Cables enter a welding robot's forearm joint through an acetal tube, 53 mm outside and 48 mm inside, which turns with the joint by 150° each way at up to 50 rpm. Its rear end needs a support in the fixed cover, where the cables bend and pull sideways. From the cover's outer face, the tube ends 1 mm outside and grows by up to another 1 mm when hot. The cover has a 68 mm bore, 5.5 mm deep from that face, and a fast-turning shaft ends 6 mm behind the face. Dust and some spatter get in. Make 600 a year.

Two jobs meet here: a slow bearing for the tube and a smooth entry for the cables. The bush is turned from aluminium tube and anodised, which gives the acetal a hard surface to run on.

A spigot of 68.06 mm presses into the cover and stops 5 mm behind its face, 1 mm short of the turning shaft. A 76 mm collar sets the depth. The running bore is 53.4 mm, so the tube has 0.4 mm of play.

A step 3 mm outside the face narrows the bore to 48 mm, level with the tube's inside, so cables meet no ledge. It leaves the tube 2 mm of end room, twice its growth. From there the mouth opens to 60 mm over the last 6 mm and takes the cables' side pull on a slope.

CAD program (CadQuery, mm):

```python
"""Guard bush."""

import cadquery as cq

WIDE_GRIP = 0.02
LEAD = 0.5  # lead-in chamfer of seats and pilots

BEARING_6812 = (60, 78, 10)
GUARD = (53, 48)
J4_COVER_THICK = 16
GUARD_BUSH = (76, 10)
GUARD_PLAY = 0.4
GUARD_STEP = 3
# bored seats: diameter, depth
J4_COVER_SEAT = (BEARING_6812[1] + WIDE_GRIP, BEARING_6812[2] + 0.5)  # for the turning shaft's bearing, from the cover's inner face; the bush's bore takes the rest of the thickness
J4_COVER_BORE = (68, J4_COVER_THICK - J4_COVER_SEAT[1])


def guard_bush_section():
    """Its bell mouth takes the cables' side load."""
    press, (outer, top), inner, way, low = J4_COVER_BORE[0] / 2 + 0.03, GUARD_BUSH, (GUARD[0] + GUARD_PLAY) / 2, GUARD[1] / 2, LEAD - J4_COVER_BORE[1]
    return [(inner + 1, low), (press - LEAD, low), (press, low + LEAD), (press, 0), (outer / 2, 0), (outer / 2, top - 1), (outer / 2 - 1, top), (way + 6, top), (way + 2, top - 2), (way, top - 6), (way, GUARD_STEP), (inner, GUARD_STEP), (inner, low + 1)]


bush = (
    cq.Workplane("XZ")
    .polyline(guard_bush_section())
    .close()
    .revolve(360, (0, 0, 0), (0, 1, 0))
)

result = bush
```
